In a small mobile refrigerator, this line takes cold R600a gas from the evaporator's return tube to the compressor. Origin: the centre of the return tube's open end, x to the right, y rearward, z up.

- Return tube: copper, bore 6.4 mm, opens toward +x; 8 mm of it may be used as a socket.
- Compressor stub: copper, at (-22,0,-42), bore 6.45 mm, 8 mm deep, also opens toward +x.
- The compressor sits on rubber mounts and can move about 3 mm any way, when it starts and when the robot crosses a sill. The line must not hold it or crack.
- Room: x to 67, y from -92 to 31, z from -114 to 22. The compressor and its controller fill the room below the origin left of x = -12, except for 20 mm all round the stub's axis.
- The line will be wrapped to 18 mm across against dripping.
- It must stay leak-tight for the refrigerator's life.
- 10 a year.

The two ends are only 47 mm apart, and a short link between them would be stiff. The tube instead goes out to x = 34, forward 74 mm, down 90 mm, back again and up to the compressor's height. That makes about 357 mm of tube with runs in all three directions, so a movement any way bends or twists some long run. How long it lasts under shaking is to be tested.

It is soft copper, 6.35 mm outside with a 0.7 mm wall, which fits both sockets and can be brazed to them. Each end enters its socket by the full 8 mm.

All five bends have a radius of 16 mm, 2.5 times the tube's diameter, so one former makes them all. The loop's outer side, wrapped, reaches x = 43 and stays 24 mm off the limit.

The model, in build123d:

```python
"""Suction tube, drawn in the refrigerator's coordinates: the centre of the return tube's open end lies at (182, 203.9, 282), and the axes point as in the brief."""

import math
from build123d import *

DEPTH = 470
FRONT = -DEPTH / 2
DOOR_T, DOOR_GAP = 32, 3
CASE_FRONT = FRONT + DOOR_T + DOOR_GAP
LINER_T = 1.25
LINER_DEPTH = 388
LINER_Y = CASE_FRONT - LINER_T
LINER_BACK = LINER_Y + LINER_DEPTH
PLATE_SHEET = 1
COIL_D = 8
COIL_R = 16
LINE_Y = LINER_BACK + LINER_T + PLATE_SHEET + COIL_D / 2
SOCKET = 8
COIL_LEAN = 20  # degrees that the evaporator tube's last bend leans rearward, which sets the return tube's y
RETURN_Y = LINE_Y + 2 * COIL_R * math.sin(math.radians(COIL_LEAN))
TAIL_X = 150
TAIL_Z = 282
TAIL_L = 32
SUCTION_D = 6.35
LINE_WALL = 0.7
SUCTION_X, SUCTION_Z, SUCTION_LOOP = 160, 240, (216, 130, 192)  # the compressor's stub, and the loop's far corner
CUT = Mode.SUBTRACT


def bent(route, radius, d, wall=0):
    """Rod or tube along a route of straight runs, with bends of one radius."""
    points, path = [Vector(p) for p in route], []
    at = points[0]
    for a, b, c in zip(points, points[1:], points[2:]):
        u, v = (b - a).normalized(), (c - b).normalized()
        if (b - u * radius - at).length > 1e-6:
            path.append(Edge.make_line(at, b - u * radius))
        at = b + v * radius
        path.append(Edge.make_tangent_arc(b - u * radius, u, at))
    path.append(Edge.make_line(at, points[-1]))
    with BuildSketch(Plane(points[0], z_dir=points[1] - points[0])) as section:
        Circle(d / 2)
        if wall:
            Circle(d / 2 - wall, mode=CUT)
    sweep(section.sketch, Wire(path))


def suction_route(socket=SOCKET):
    """A free loop, so that the compressor can move on its mounts."""
    x, y, z = SUCTION_LOOP
    loop = [(RETURN_Y, TAIL_Z), (y, TAIL_Z), (y, z), (RETURN_Y, z), (RETURN_Y, SUCTION_Z)]
    return [(TAIL_X + TAIL_L - socket, RETURN_Y, TAIL_Z), *[(x, y, z) for y, z in loop], (SUCTION_X - socket, RETURN_Y, SUCTION_Z)]


with BuildPart() as tube:
    bent(suction_route(), COIL_R, SUCTION_D, LINE_WALL)

result = tube.part
```
